Last wheel of a small gear train that turns the intake rotor of a pool skimmer. It runs wet, without grease, in a closed case.

- Driven by a 22-tooth acetal wheel, module 1.25, 20° pressure angle, 5 mm wide; shaft distance 24.375 mm.
- Sits on a 6 mm stainless shaft with a flat, 4.5 mm across, and must not work loose.
- The case gives it 25.3 mm of diameter and 5.8 mm of length; its end faces may run against the walls.
- Rotor torque 0.12 N·m, 0.18 N·m at a jam; about 250 rpm, several hours a day in season.
- Water up to 35 °C, with fine sand. The mesh needs play for swelling.
- 20,000 a year.

The shaft distance sets the tooth count: 2 × 24.375 / 1.25 − 22 = 17. Acetal runs without grease and hardly swells in water, and moulding forms teeth and bore in one step.

At a jam the tooth force is 0.18 / 0.0106 = 17 N. The teeth are only 1.8 mm thick at the root, its radius left out, which makes the form factor about 0.18. Over a 5 mm face that is 17 / (5 × 1.25 × 0.18) = 15 MPa at the root, still low for acetal. But this leaves out the notch: acetal cracks from sharp corners under repeated load. So the root corners have a radius of 0.4 mm, which holds the peak to about 1.4 times that: 21 MPa at a jam, a third of what acetal yields at, and 14 MPa at 0.12 N·m. The gaps are 1.5 mm wide at the bottom, which leaves room for two such corners, and the other wheel's tips pass them with over 0.1 mm to spare. The teeth are thinned by 0.15 mm; with as much off the other wheel's teeth, the mesh has 0.3 mm of backlash for swelling and sand.

The bore copies the shaft's flat and is 0.03 mm tight, so the wheel stays put. At a jam the flat sees about 15 MPa at its edge.

The hub, 10.4 mm across, stands 0.2 mm proud on both sides. It alone touches the case, with 0.2 mm of play at each end, and keeps the teeth off the walls. Between hub and rim the web is thinned to 2.4 mm, so that the moulding cools evenly and stays round.

CAD program (FreeCAD, mm):

```python
"""Pinion."""

import math

import FreeCAD as App
import Part
from FreeCAD import Vector

SHAFT_D = 6
MODULE = 1.25
TEETH = (17, 22, 23)
BACKLASH = 0.3
ROOT_R = 0.4  # acetal cracks from sharp tooth roots
GEAR_W = 5
GEAR_FLAT = 4.5
GEAR_PRESS = 0.03
GEAR_HUB = 10.4
GEAR_PROUD = 0.2


def slope(angle):
    return math.tan(math.radians(angle))


def d_section(d, flat):
    """A shaft's section with its flat toward +y."""
    y = flat - d / 2
    x = math.sqrt(d * d / 4 - y * y)
    left, right = Vector(-x, y, 0), Vector(x, y, 0)
    arc = Part.Arc(left, Vector(0, -d / 2, 0), right).toShape()
    return Part.Face(Part.Wire([arc, Part.LineSegment(right, left).toShape()]))


teeth = TEETH[0]
bore = d_section(SHAFT_D - GEAR_PRESS, GEAR_FLAT - GEAR_PRESS)

pitch = MODULE * teeth / 2
base, root, tip = pitch * math.cos(math.radians(20)), pitch - 1.25 * MODULE, pitch + MODULE


def half_tooth(r):
    roll = math.sqrt(max(r * r / (base * base) - 1, 0))
    return (math.pi * MODULE - BACKLASH) / (4 * pitch) + slope(20) - math.radians(20) - roll + math.atan(roll)


def at(k, r, side):
    turn = 2 * math.pi * k / teeth + side * half_tooth(r)
    return Vector(r * math.cos(turn), r * math.sin(turn), 0)


outline = []
for k in range(teeth):
    outline += [
        Part.Arc(at(k, root, -1), at(k, pitch, -1), at(k, tip, -1)).toShape(),
        Part.LineSegment(at(k, tip, -1), at(k, tip, 1)).toShape(),
        Part.Arc(at(k, tip, 1), at(k, pitch, 1), at(k, root, 1)).toShape(),
        Part.LineSegment(at(k, root, 1), at((k + 1) % teeth, root, -1)).toShape(),
    ]
gear = Part.Face(Part.Wire(outline)).extrude(Vector(0, 0, GEAR_W))

root_edges = [
    e for e in gear.Edges
    if abs(e.CenterOfMass.z - GEAR_W / 2) < 1e-4 and math.hypot(e.CenterOfMass.x, e.CenterOfMass.y) < base
]
gear = gear.makeFillet(ROOT_R, root_edges)

for z in (0, GEAR_W):  # leaves a web between hub and rim
    gear = gear.cut(Part.makeCylinder(root - 2, 2 * 1.3, Vector(0, 0, z - 1.3)))

hub = Part.makeCylinder(GEAR_HUB / 2, GEAR_W + 2 * GEAR_PROUD, Vector(0, 0, -GEAR_PROUD))
gear = gear.fuse(hub).removeSplitter()
gear = gear.cut(bore.translated(Vector(0, 0, -2 * GEAR_W)).extrude(Vector(0, 0, 4 * GEAR_W)))

result = gear
Part.show(result)
```
